The two outermost arms of a disk drive's head stack ring after each seek, and the heads then settle late. A damper goes on the outer face of each.

Requirements:
- The arm is aluminium, 1.2 mm thick. Datum: pivot axis, x along the arm.
- Its solid root ends on an arc 8.5 mm from the pivot and, below y 3, on that arc's tangent from (7.9, 3) to (11.6, -6.6). Beyond these it is free to bend.
- Its edges run from (11.4, -6.6) to (27.2, -4.1) on one side, and from (5.5, 6.8) through (22, 3.3) to (35, 2) on the other.
- Keep clear of holes at (7.7, -4.6), 2.2 mm across, and (31.7, 0), 2.7 mm across.
- The base's floor is 1.15 mm from the lower arm's face.
- Add as little inertia as possible.
- Clean air, 5 to 60 °C, no loose particles.
- 2,000,000 a year.

A thin stiff skin on a soft adhesive damps bending: as the arm flexes, the adhesive is sheared between the two and turns the motion into heat. The skin is 0.1 mm stainless 304 foil, blanked with its adhesive already on. With some 0.05 mm of adhesive, which the model leaves out, it takes 0.15 mm from the 1.15 mm over the floor and leaves 1 mm.

The patch covers most of the part of the arm that bends. It starts at x 9.5, just beyond the solid root, and ends at x 27.2, short of the hole at 31.7. Further out it would add more inertia for each gram.

Its outline follows the tapering arm and stays inside both edges, so a small placing error leaves no foil overhanging. The inner end, a blunt point, passes the 2.2 mm hole. Most corners are rounded, which gives the foil less to peel from.

One blank serves both arms. It has adhesive on one face only and is turned over for the lower arm, so its outline is symmetric about the line y -0.4. An outline that followed the slanted root right across would cover 141 mm² instead of 124, but turned over it would cover half the 2.2 mm hole, and the lower arm would need a second, mirrored blank. Most of the 12% given up lies at the root, where the arm bends most, so some damping goes with it. In return there is one tool for all 2,000,000 a year, and no wrong blank to pick up.

The model, in CadQuery:

```python
"""Arm damper."""

import cadquery as cq

# Symmetric about y = -0.4, so that the same blank, turned over, fits the lower arm
DAMPER, DAMPER_T = [(9.5, -0.4, 1), (11.4, -5.6, 0.4), (21.5, -3.6), (25.3, -3.1, 1), (27.2, -1.6, 1),
                    (27.2, 0.8, 1), (25.3, 2.3, 1), (21.5, 2.8), (11.4, 4.8, 0.4)], 0.1


def plate(corners, thickness):
    """A plate with corners (x, y), or (x, y, radius) where they are rounded."""
    body = cq.Workplane("XY").polyline([corner[:2] for corner in corners]).close().extrude(thickness)
    for x, y, *radius in corners:
        if radius:
            corner = cq.selectors.NearestToPointSelector((x, y, thickness / 2))
            body = body.edges("|Z").edges(corner).fillet(radius[0])
    return body


result = plate(DAMPER, DAMPER_T)
```
